A climbing robot has a handhold across its tail, a steel tube 20 mm in diameter, which rests on two upright frame plates and must be held on each so that it neither lifts nor turns. Measured from the tube's axis, each plate is 12 mm thick and 46 mm long, its flat top lies level with the axis and has a half-round seat of radius 10 mm, and two M5 threads 12 mm deep stand 16 mm to each side. Hands pull up to 300 N at each support, outdoors in rain and grinding dust, and 60 pieces are needed a year.

The tube has to be gripped, so the piece is a clamp's upper half. I cut it by laser from 12 mm 6061-T6 plate, as thick as the frame plate below it, and then drill the two screw holes down through its height in a jig.

The half-round is cut at radius 10 about the tube's axis, but the underside starts 1 mm above that axis. This gap stays open, so the screws press on the tube and not on the frame plate.

The cap is 46 mm long, like its seat, and its top lies 19 mm above the axis. That leaves 9 mm of metal over the tube. The screws bend it most: at 2 kN each, at most 2000 × 16 = 32 000 N mm on 162 mm³, or 198 MPa, so their torque is limited to 0.2 × 2000 × 5 = 2000 N mm, or 2 N m. The usual 5.5 N m for M5 would bend the cap for good. The 5.5 mm holes keep 3.3 mm of wall toward the tube. The top corners are rounded to 2 mm for the hands, and the piece is tumbled and anodised black.

The model, in build123d:

```python
"""Rail cap."""

from build123d import *

CLEARANCE = {2: 2.4, 2.5: 2.9, 3: 3.4, 4: 4.5, 5: 5.5, 6: 6.6, 8: 9, 10: 11, 12: 13.5}  # ISO 273 medium
KEEL_T = 12
RAIL_D = 20
HORN_W, RAIL_CAP_H, RAIL_SCREWS = 46, 19, 32
TOP = (Align.CENTER, Align.CENTER, Align.MAX)


def outline(corners, plane=Plane.XY):
    """A sketch through corners (u, v). A third number rounds that corner, or chamfers it if it is negative."""
    if sum(a[0] * b[1] - a[1] * b[0] for a, b in zip(corners, [*corners[1:], corners[0]])) < 0:
        corners = corners[::-1]
    with BuildSketch(plane) as sketch:
        Polygon(*[c[:2] for c in corners], align=None)
        for u, v, size in (c for c in corners if len(c) == 3):
            corner = sketch.vertices().sort_by_distance((u, v))[0]
            fillet(corner, size) if size > 0 else chamfer(corner, -size)
    return sketch.sketch


def seat(at, out):
    """Where a hole starts or a screw's head bears; out points away from the face."""
    return Plane(at, z_dir=out).location


def sunk(seats, by):
    return [s * Pos(0, 0, -by) for s in seats]


def bore(seats, diameter, depth, above=0):
    with Locations(*sunk(seats, -above)):
        Cylinder(diameter / 2, depth + above, align=TOP, mode=Mode.SUBTRACT)


def clear(seats, m, depth, above=0):
    bore(seats, CLEARANCE[m], depth, above)


ACROSS = Rot(0, 90, 0)


def seats_at(xs, ys, z, up=1):
    return [seat((x, y, z), (0, 0, up)) for x in xs for y in ys]


with BuildPart() as p:
    extrude(outline([(-HORN_W / 2, 1), (HORN_W / 2, 1), (HORN_W / 2, RAIL_CAP_H, 2), (-HORN_W / 2, RAIL_CAP_H, 2)], Plane.YZ), KEEL_T / 2, both=True)
    bore([Pos(KEEL_T / 2, 0, 0) * ACROSS], RAIL_D, KEEL_T)
    clear(seats_at((0,), (-RAIL_SCREWS / 2, RAIL_SCREWS / 2), RAIL_CAP_H), 5, RAIL_CAP_H)

result = p.part
```
